Black face plate of a white toy handset; it keeps the rubber keypad from being pulled out. Datum: centre of the handset's face.
- Front shell: outline 67 x 120 mm, 44 mm at the waist. It has a window 32.6 mm wide from y -42.7 to 35.5, and four 2.7 mm holes at x ±25.3, y ±45.5 through its 1.5 mm ABS wall. Its ends are hollowed to y ±46 at the middle. Four grips stand 1.4 mm above its face at the waist, from x ±18.36 outward, y ±12.5 to ±29.5.
- Keys stand 2.4 mm above the shell and must move freely:
  - a round one of 8.8 mm at y 19.5;
  - four arrows round it, from 6.4 to 11.8 mm out;
  - four triangular corner keys beyond, near x ±11, y 9 and 30;
  - ten oblong ones of 8.4 x 5.4 mm: three columns at 10.3 mm pitch, at y -14.5, -22.5 and -30.5, and a single one at y -38.5.
- Keys must stay proud enough for a child's finger.

Thickness is a trade between stiffness and key height. At 1.1 mm the plate leaves the keys 1.3 mm proud, and the shell backs it everywhere outside the window.

Each of the 19 openings follows its key with 0.15 mm all round. That is enough to move freely, and too little for a fingernail to pull the rubber out. The bars between the oblong keys are 1.6 mm wide, so the plastic still flows through them. No strip is narrower: the one between the single key and the plate's bottom edge is 2.15 mm.

The outline follows the shell's, set in by about 3.6 mm, so a white border shows and the plate's edge needn't match the shell's edge.

The border differs in two places. At the waist, 3.6 mm would make the plate 36.8 mm wide, and the grips are 36.7 mm apart, so it would jam between them. I set it in by 3.9 mm there: at 36.2 mm it has 0.26 mm of play on each side, more than the 0.15 mm that its pegs let it shift. At the bottom middle, 3.6 mm would end the plate at y -42.4, 0.3 mm short of the window's end, and a fingernail could get at the rubber's edge. I set it in by only 2.5 mm there, so it ends at y -43.5 and covers the window's end by 0.8 mm.

Four 2.4 mm pegs go through the shell's holes and are cemented. The 0.3 mm of play there lets the openings settle on the keys.

I mould it in ABS, which takes the same cement as an ABS shell. Eight small studs at the corners look like screw heads, and a short raised bar divides the arrows from the keys below. Both come free with the mould.

CAD program (CadQuery, mm):

```python
"""Remote plate."""

import math
import cadquery as cq

CEMENT = 0.1  # play of a peg that is cemented in
PEG_D = 2.5
REMOTE_SIDE = [(18.5, -56, 4), (29.5, -45, 4), (25, -30, -3), (25, 30, -3), (29.5, 45, 4), (18.5, 56, 4)]
REMOTE = [*REMOTE_SIDE, (0, 50, -4), *((-x, y, r) for x, y, r in REMOTE_SIDE[::-1]), (0, -50, -4)]
REMOTE_BORDER = 3.6
WAIST_BORDER, BOTTOM_BORDER = 3.9, 2.5  # clears the shell's grips, and covers the end of its window
REMOTE_STUDS = [(25.3, 45.5), (19, 51.8)]
PAD_CENTRE, KEY_COLUMNS, KEY_ROWS, LAST_KEY_Y = 19.5, (-10.3, 0, 10.3), (-14.5, -22.5, -30.5), -38.5


def polar(radius, angle, centre=(0, 0)):
    return centre[0] + radius * math.cos(math.radians(angle)), centre[1] + radius * math.sin(math.radians(angle))


def outline(circles, inset=0.0):
    """The wire of a belt that runs anticlockwise round circles (x, y, radius); a negative radius is a hollow."""
    circles = [((x, y), r - inset) for x, y, r in circles]
    if len(circles) == 1:
        return cq.Workplane("XY").moveTo(*circles[0][0]).circle(circles[0][1])
    pairs = list(zip(circles, circles[1:] + circles[:1]))
    outward = [
        math.degrees(math.atan2(b[1] - a[1], b[0] - a[0]) - math.acos((p - q) / math.dist(a, b)))
        for (a, p), (b, q) in pairs
    ]
    belt = cq.Workplane("XY").moveTo(*polar(circles[0][1], outward[-1], circles[0][0]))
    for ((a, p), (b, q)), before, after in zip(pairs, outward[-1:] + outward[:-1], outward):
        turn = (after - before) % 360 - (360 if p < 0 else 0)
        belt = belt.threePointArc(polar(p, before + turn / 2, a), polar(p, after, a)).lineTo(*polar(q, after, b))
    return belt.close()


def peg(tip, root, d=PEG_D):
    """A peg for a hole of d, with a lead-in and play for cement."""
    r = (d - CEMENT) / 2
    return (
        cq.Workplane("XZ")
        .polyline([(0, tip), (r - 0.3, tip), (r, tip + 0.5), (r, root), (0, root)])
        .close()
        .revolve(360, (0, 0), (0, 1))
    )


def spun(point, angle):
    """A point turned about the origin."""
    return polar(point[1], angle + 90, polar(point[0], angle))


SIDES = (1, -1)
PLATE_PEGS = [(sx * REMOTE_STUDS[0][0], sy * REMOTE_STUDS[0][1]) for sx in SIDES for sy in SIDES]
KEY_SPOTS = [*((x, y) for y in KEY_ROWS for x in KEY_COLUMNS), (0, LAST_KEY_Y)]


def key_outlines():
    """The stop key, four arrows, four corner keys and ten others."""
    arrow = [(7.6, -3.6, 1.2), (10, -2.8, 1.8), (10, 2.8, 1.8), (7.6, 3.6, 1.2)]
    corner = [(14.1, 8.6, 0.8), (9.2, 13.7, 0.8), (9.2, 8.6, 0.8)]
    keys = [[(0, PAD_CENTRE, 4.4)]]
    for k in range(4):
        spots = [(spun((x, y), 90 * k), r) for x, y, r in arrow]
        keys.append([(x, PAD_CENTRE + y, r) for (x, y), r in spots])
    keys += [[(sx * x, PAD_CENTRE + sy * y, r) for x, y, r in corner[::sx * sy]] for sx in SIDES for sy in SIDES]
    return keys + [[(x - 1.5, y, 2.7), (x + 1.5, y, 2.7)] for x, y in KEY_SPOTS]


border = [
    (x, y, max(r - REMOTE_BORDER, 0.5) if r > 0 else r - (WAIST_BORDER if x else BOTTOM_BORDER if y < 0 else REMOTE_BORDER))
    for x, y, r in REMOTE
]
plate = outline(border).extrude(1.1)

studs = (
    cq.Workplane("XY", origin=(0, 0, 0.8))
    .pushPoints([(sx * x, sy * y) for x, y in REMOTE_STUDS for sx in SIDES for sy in SIDES])
    .circle(1.6)
    .extrude(0.9, taper=10)
    .faces(">Z")
    .edges()
    .fillet(0.4)
)
bar = cq.Workplane("XY", origin=(0, -2, 0.8)).slot2D(17.4, 1.4).extrude(0.7, taper=10)
plate = plate.union(studs).union(bar)

for x, y in PLATE_PEGS:
    plate = plate.union(peg(-2.4, 0.5).translate((x, y, 0)))

for key in key_outlines():
    plate = plate.cut(outline(key, -0.15).extrude(2, both=True))

result = plate
```
